We need the housing of an overhead door closer. Datum: the door face, and y = 0 at the shaft.

- Piston: Ø29.97, sliding along y, axis 42 mm out; 60 bar at its +y end.
- Shaft: crosses at 21 mm out. Each side takes an M22 × 1 sleeve, flange Ø31, O-ring bore Ø22.6; flange seats 39 mm apart.
- Ends: M32 × 1 plugs, 12.5 long, flange Ø35 × 4, O-ring bore Ø32.6, outer faces at y = ±72.
- Two valves in the +y end, 19 out, 7 either side of mid-height: head Ø7.85 × 5.5, M6 × 0.5, needle Ø4.57, 34.3 long, sunk 2 mm when shut.
- Ports from bore to valves: sweep inlet at y = 41.5, latch inlet 53, latch outlet 28. The sweep valve drains to the shaft's chamber.
- Four 5 mm countersunk wood screws.

Room: 200 mm along the door, 70 mm out; the arm passes 27 mm from mid-height. Indoors, painted surroundings. 100,000 a year.

At this volume a block with so many bores is best die-cast, here in A380 aluminium, then machined where parts fit. Between its feet the casting is 144 mm long, 40 high and 61 deep.

The back against the door is cored out with pockets of 2 degrees draft, which keeps the walls even and saves metal. The wall over the piston is at least 3 mm, and behind the thread at the pressure end 2 mm: 6 × 16 / 2 = 48 MPa at 60 bar. The Ø30 bore runs straight through, so it can be finished to H6 from end to end.

Each valve bore steps down to a Ø4.6 throat and continues as a gallery. The Ø2.5 ports are drilled from the back, through the gallery and into the cylinder, so no drill has to turn a corner. Their open ends are stepped to Ø2.95 for pressed 3 mm balls.

Seal bores open with a 30 degree cone, so the threads' O-rings enter uncut. Two tapered feet, each 16 mm long, bring the screws outside the cylinder, where a driver reaches them.

The model, in CadQuery:

```python
"""Body."""

from math import radians, sqrt, tan
import cadquery as cq

BODY_L, BODY_H, BODY_D = 144, 40, 61
CHAMFER_X, CHAMFER_Z, SEAM, EDGE_R = 13.5, 10, 0.5, 0.8
FOOT_L, FOOT_TIP_H, FOOT_ROOT_T, FOOT_TIP_T, FOOT_R, FOOT_BLEND = 16, 29, 8.4, 7.6, 3, 2
FIX_PITCH, FIX_ROWS, FIX_HOLE, FIX_SEAT, FIX_HEAD = 162, 19, 5.5, 7.6, 10  # for 5 mm countersunk wood screws
FIX_SINK = FIX_HEAD + 2 * (FOOT_ROOT_T - FIX_SEAT)
BORE_X, SHAFT_X = 42, 21
BORE = 30
END, TOP, SEAM_X = BODY_L / 2, BODY_H / 2, BODY_D - CHAMFER_X
POCKET_DRAFT, POCKET_R, BACK_Y, BACK_Z, BOSS_Y, RIB_X = 2, 1, END - 3.5, TOP - 3, 12.5, 11  # the back is cored out
POCKETS = [(-BACK_Y, BACK_Y, -BACK_Z, BACK_Z, 7), (-BACK_Y, -BOSS_Y, -BACK_Z, BACK_Z, 23), (BOSS_Y, BACK_Y, -BACK_Z, BACK_Z, RIB_X),
           (BOSS_Y, 38, -3.2, BACK_Z, 15), (BOSS_Y, 23, -BACK_Z, BACK_Z, 15), (BOSS_Y, 63, -3.2, 3.2, 24),
           *[(y0, y1, *sorted((s * z, s * BACK_Z)), 27) for s in (-1, 1) for y0, y1, z in ((-BACK_Y, -BOSS_Y, 11), (BOSS_Y, 62.5, 11), (55, BACK_Y, 12.2))]]  # y0, y1, z0, z1, depth
PITCH = 1
GLAND_W = 2.2
SEAL_STEP = 0.6
LEAD_L, LEAD_ANGLE = 1.1, 30  # each seal bore opens with a cone that is wider than its O-ring
LEAD = LEAD_L * tan(radians(LEAD_ANGLE))
GLAND_END = LEAD_L + GLAND_W
PLUG_RECESS = 35.3
PLUG_THREAD = 32
PLUG_FLANGE = 4
PLUG_TAP = 14
SPOT_D = 32
SEAT_Z = TOP - 0.5
SLEEVE_THREAD = 22
SLEEVE_TAP = 9.5
POINT = tan(radians(31))  # height of a drill's point over its radius
VALVE_X, VALVE_Z, VALVE_BORE, VALVE_BORE_DEPTH, VALVE_THREAD, VALVE_PITCH, VALVE_TAP = 19, 7, 8, 8, 6, 0.5, 17.5  # M6 x 0.5
CHAMBER, CHAMBER_DEPTH, THROAT, THROAT_L, GALLERY = VALVE_THREAD - VALVE_PITCH, 32.5, 4.6, 5, 4.5
VALVES = [(VALVE_Z, 62.5, 0.75), (-VALVE_Z, 45.5, 1.5)]  # z, gallery's depth, needle's lift: 6 s of sweep, 1.1 s of latch
PORTS = [(41.5, VALVE_Z), (53, -VALVE_Z), (28, -VALVE_Z)]  # y, z of sweep inlet, latch inlet and latch outlet
PORT = 2.5
PORT_SEAT = 2.95
PORT_SEAT_DEPTH = 3.5
SEAT_DEPTH = CHAMBER_DEPTH + POINT * (CHAMBER - THROAT) / 2
FIXINGS = [(y * FIX_PITCH / 2, z * FIX_ROWS / 2) for y in (-1, 1) for z in (-1, 1)]


def stepped(points, plane):
    """A stepped hole under the plane, from (diameter, height) points."""
    points = dict.fromkeys([(0, points[0][1]), *points, (0, points[-1][1])])
    hole = cq.Workplane("XZ").polyline([(d / 2, z) for d, z in points]).close().revolve(360, (0, 0, 0), (0, 1, 0))
    return cq.Workplane(obj=hole.val().moved(cq.Location(plane)))


def port_profile(thread, top, tap_depth):
    """Seal bore and fine thread for a plug or sleeve, from the face that its flange bears on."""
    seal, floor = thread + SEAL_STEP, top - GLAND_END - 0.2
    return [(seal + 2 * LEAD, top), (seal, top - LEAD_L), (seal, floor), (thread, floor), (thread, -tap_depth), (thread - PITCH, -tap_depth)]


def make_pocket(y0, y1, z0, z1, depth):
    draft = 2 * depth * tan(radians(POCKET_DRAFT))
    return (
        cq.Workplane("YZ")
        .center((y0 + y1) / 2, (z0 + z1) / 2)
        .rect(y1 - y0, z1 - z0)
        .workplane(offset=depth)
        .rect(y1 - y0 - draft, z1 - z0 - draft)
        .loft()
        .edges("not <X")
        .fillet(POCKET_R)
    )


def make_foot():
    side = (
        cq.Workplane("XY")
        .polyline([(0, END - FOOT_L), (2 * FOOT_ROOT_T - FOOT_TIP_T, END - FOOT_L), (FOOT_TIP_T, END + FOOT_L), (0, END + FOOT_L)])
        .close()
        .extrude(TOP, both=True)
    )
    foot = (
        cq.Workplane("YZ")
        .polyline([(END - EDGE_R, -TOP), (END + FOOT_L, -FOOT_TIP_H / 2), (END + FOOT_L, FOOT_TIP_H / 2), (END - EDGE_R, TOP)])
        .close()
        .extrude(2 * FOOT_ROOT_T)
        .edges("|X and >Y")
        .fillet(FOOT_R)
        .intersect(side)
        .faces(">X")
        .edges("not <Y")
        .fillet(EDGE_R)
    )
    arc_mid = FOOT_BLEND * (1 - sqrt(0.5))
    blend = (
        cq.Workplane("XY", origin=(FOOT_ROOT_T - 0.2, END, 0))
        .lineTo(FOOT_BLEND, 0)
        .threePointArc((arc_mid, arc_mid), (0, FOOT_BLEND))
        .close()
        .extrude(TOP - 2 * EDGE_R, both=True)
    )
    return foot.union(blend)


def make_body_shell():
    """The body's outside and its cored back, without holes."""
    pockets = [make_pocket(*p).solids().val() for p in POCKETS]
    seams = (
        cq.Workplane("XZ")
        .pushPoints([(SEAM_X, TOP), (SEAM_X, -TOP)])
        .box(CHAMFER_X, 2 * SEAM, BODY_L, centered=(False, True, True))
    )
    foot = make_foot()
    shell = (
        cq.Workplane("XZ")
        .polyline([(0, -TOP), (SEAM_X, -TOP), (BODY_D, CHAMFER_Z - TOP), (BODY_D, TOP - CHAMFER_Z), (SEAM_X, TOP), (0, TOP)])
        .close()
        .extrude(END, both=True)
        .edges()
        .filter(lambda e: e.Center().x > 0.1 and abs(e.Center().x - SEAM_X) > 0.1)
        .fillet(EDGE_R)
        .cut(seams)
        .union(foot)
        .union(foot.mirror("XZ"))
    )
    return cq.Workplane(obj=shell.val().cut(*pockets).clean())


body = make_body_shell()
body = body.cut(cq.Workplane("XZ").center(BORE_X, 0).circle(BORE / 2).extrude(END, both=True))
for side in (-1, 1):
    end = cq.Plane((BORE_X, side * END, 0), normal=(0, side, 0))
    face = cq.Plane((SHAFT_X, 0, side * SEAT_Z), normal=(0, 0, side))
    body = body.cut(stepped([(PLUG_RECESS, 0), (PLUG_RECESS, -PLUG_FLANGE), *port_profile(PLUG_THREAD, -PLUG_FLANGE, PLUG_TAP),
                             (PLUG_THREAD - PITCH, -PLUG_TAP - 2 * PITCH)], end))
    body = body.cut(stepped([(SPOT_D, TOP - SEAT_Z), (SPOT_D, 0), *port_profile(SLEEVE_THREAD, 0, SLEEVE_TAP),
                             (SLEEVE_THREAD - PITCH, -SEAT_Z)], face))
for z, depth, _ in VALVES:  # valve bore, seat and gallery
    step = VALVE_BORE_DEPTH + POINT * (VALVE_BORE - VALVE_THREAD) / 2
    body = body.cut(stepped([(VALVE_BORE + 2 * LEAD, 0), (VALVE_BORE, -LEAD_L), (VALVE_BORE, -VALVE_BORE_DEPTH), (VALVE_THREAD, -step),
                             (VALVE_THREAD, -VALVE_TAP), (CHAMBER, -VALVE_TAP), (CHAMBER, -CHAMBER_DEPTH), (THROAT, -SEAT_DEPTH),
                             (THROAT, -CHAMBER_DEPTH - THROAT_L), (GALLERY, -CHAMBER_DEPTH - THROAT_L - POINT * (THROAT - GALLERY) / 2),
                             (GALLERY, -depth), (0, -depth - POINT * GALLERY / 2)], cq.Plane((VALVE_X, END, z), normal=(0, 1, 0))))
for y, z in PORTS:  # drilled from the back through a gallery into the cylinder, and plugged with a ball
    body = body.cut(stepped([(PORT_SEAT, 0), (PORT_SEAT, -PORT_SEAT_DEPTH), (PORT, -PORT_SEAT_DEPTH - POINT * (PORT_SEAT - PORT) / 2),
                             (PORT, RIB_X - BORE_X)], cq.Plane((RIB_X, y, z), normal=(-1, 0, 0))))

result = (
    body.copyWorkplane(cq.Workplane("YZ", origin=(FOOT_ROOT_T, 0, 0)))
    .pushPoints(FIXINGS)
    .cskHole(FIX_HOLE, FIX_SINK, 90)
)
```
